All trips in our three-pole breaker push one bar, which then lets go of the latch. It crosses three live poles, 35 mm apart, so it must insulate, at up to 100 °C or so near the heaters. 100,000 a year.

From the middle of its axis (across, toward the line end, up), mm:
- Bores of 6.24 at ±17.5 across; end walls 98 apart.
- A hardened steel catch, 5 wide, is fixed in it at the centre and reaches 9.2 from the axis, toward the line end and 20 degrees upward. It holds 23 N.
- In each pole a screw tip pushes toward the line end at 8 up, from 3.8 behind the axis; an armature's finger, 4 to 8 to the right of the pole's middle, strikes at the same height from 5.3 behind.
- The test button presses down at (44.5, 9) with up to 15 N. A return spring, 3.5 inside, pushes up beneath it, against a stop in the case whose underside is 1.2 up, from 10.8 to 16 toward the line end. A shunt trip presses down at (-44.5, 9).

It turns 17 degrees at most.

The bar must stay straight and stiff near heaters, so I take phenolic, compression moulded round the steel catch. The catch has a dovetail root, and a hub of 6.8 mm thickens the bar round it.

The bar is 6 mm in diameter and 97.2 long, which leaves 0.8 mm of end play. The button twists it over 44.5 mm: 15 N x 9 mm gives about 1 degree, small against its turn.

Each pole has one paddle, 12 mm wide and set 2.5 mm to the right, so that it catches both the screw and the armature's finger. Its face lies 3.4 mm behind the axis at 8 mm up. That leaves 0.4 mm before the screw as drawn, which calibration opens further, and 1.9 before the armature.

Two flat fingers, 6 mm wide and 2.4 thick, reach 12 mm forward under the button and the shunt trip. Below the first a 3 mm spigot centres the return spring, and the last 1.2 mm of its top rests against the stop, which sets the paddles' gaps.

The model, in FreeCAD:

```python
"""Trip bar."""

import FreeCAD as App
import Part
from FreeCAD import Vector
from math import cos, radians, sin, tan

PITCH = 35
DRAFT = 0.5
POLES = (-PITCH, 0, PITCH)
BUTTON_AT = (44.5, -20)
TRIP_BAR = (-29, 41)
CATCH = 9.2
CATCH_W = 5
CATCH_BITE = 1
CATCH_SLANT = 20
BAR_D = 6
BAR_L = 97.2
HUB_D = 6.8
PADDLE = (-3.4, 8)
FINGER_T = 2.4
X = Vector(1, 0, 0)

CATCH_OUTLINE = [(-1, -1.3, 0.3), (1, -1, 1), (4, -2.2, 2),
                 ((CATCH - 0.2) * cos(radians(CATCH_SLANT)), -(CATCH - 0.2) * sin(radians(CATCH_SLANT)), 0.3),
                 (CATCH, 0), ((CATCH**2 - CATCH_BITE**2) ** 0.5, CATCH_BITE),
                 (CATCH - 1.2, CATCH_BITE - 0.3), (CATCH - 2.7, -0.5, 1), (3.8, -0.5, 2), (1, 0.7, 1), (-1, 1.3, 0.3)]


def outline(corners):
    """A polygon with its corners rounded, on the YZ plane."""
    points = [Vector(0, corner[0], corner[1]) for corner in corners]
    bends = []
    for i, (point, corner) in enumerate(zip(points, corners)):
        if len(corner) < 3:
            bends.append((point,))
            continue
        radius = corner[2]
        back = (points[i - 1] - point).normalize()
        ahead = (points[(i + 1) % len(points)] - point).normalize()
        half = back.getAngle(ahead) / 2
        bends.append((point + back * (radius / tan(half)),
                      point + (back + ahead).normalize() * (radius / sin(half) - radius),
                      point + ahead * (radius / tan(half))))
    edges = []
    for i, bend in enumerate(bends):
        edges.append(Part.LineSegment(bends[i - 1][-1], bend[0]).toShape())
        if len(bend) == 3:
            edges.append(Part.Arc(*bend).toShape())
    return Part.Face(Part.Wire(edges))


def along_x(face, length):
    """A prism on a YZ face, centred on the plane."""
    return face.translated(X * (-length / 2)).extrude(X * length)


def block(x, width, depth, height):
    """A pad at x that narrows upwards by the draft."""
    low = width / 2
    high = low - height * tan(radians(DRAFT))
    y = -depth / 2
    side = Part.makePolygon([Vector(x - low, y, 0), Vector(x + low, y, 0),
                             Vector(x + high, y, height), Vector(x - high, y, height), Vector(x - low, y, 0)])
    return Part.Face(side).extrude(Vector(0, depth, 0))


def catch_insert():
    return along_x(outline(CATCH_OUTLINE), CATCH_W).rotated(Vector(0, 0, 0), X, CATCH_SLANT)


reach = BUTTON_AT[1] - TRIP_BAR[0]
bar = Part.makeCylinder(BAR_D / 2, BAR_L, Vector(-BAR_L / 2, 0, 0), X)

# paddles for the bimetals and armatures
paddle = along_x(outline([(-BAR_D / 2, 0), (1.5, 0), (1.3, 2), (-0.7, PADDLE[1] + 1.5, 0.5),
                          (PADDLE[0] + 0.4, PADDLE[1] + 1.5, 0.5), PADDLE]), BAR_L)
for x in POLES:
    bar = bar.fuse(paddle.common(block(x + 2.5, 12, 12, 12)))

# hub round the catch
hub_l = CATCH_W + 4
bar = bar.fuse(Part.makeCylinder(HUB_D / 2, hub_l, Vector(-hub_l / 2, 0.6, 0), X)).removeSplitter()
bar = bar.cut(catch_insert())

# fingers under the button and a shunt trip
for side in (-1, 1):
    bar = bar.fuse(Part.makeBox(6, reach + 3, FINGER_T, Vector(side * BUTTON_AT[0] - 3, 0, -FINGER_T / 2)))
bar = bar.fuse(Part.makeCone(3 / 2, 3 / 2 - 1.5 * tan(radians(DRAFT)), 1.5,
                             Vector(BUTTON_AT[0], reach, -FINGER_T / 2), Vector(0, 0, -1)))

result = bar.removeSplitter()
Part.show(result)
```
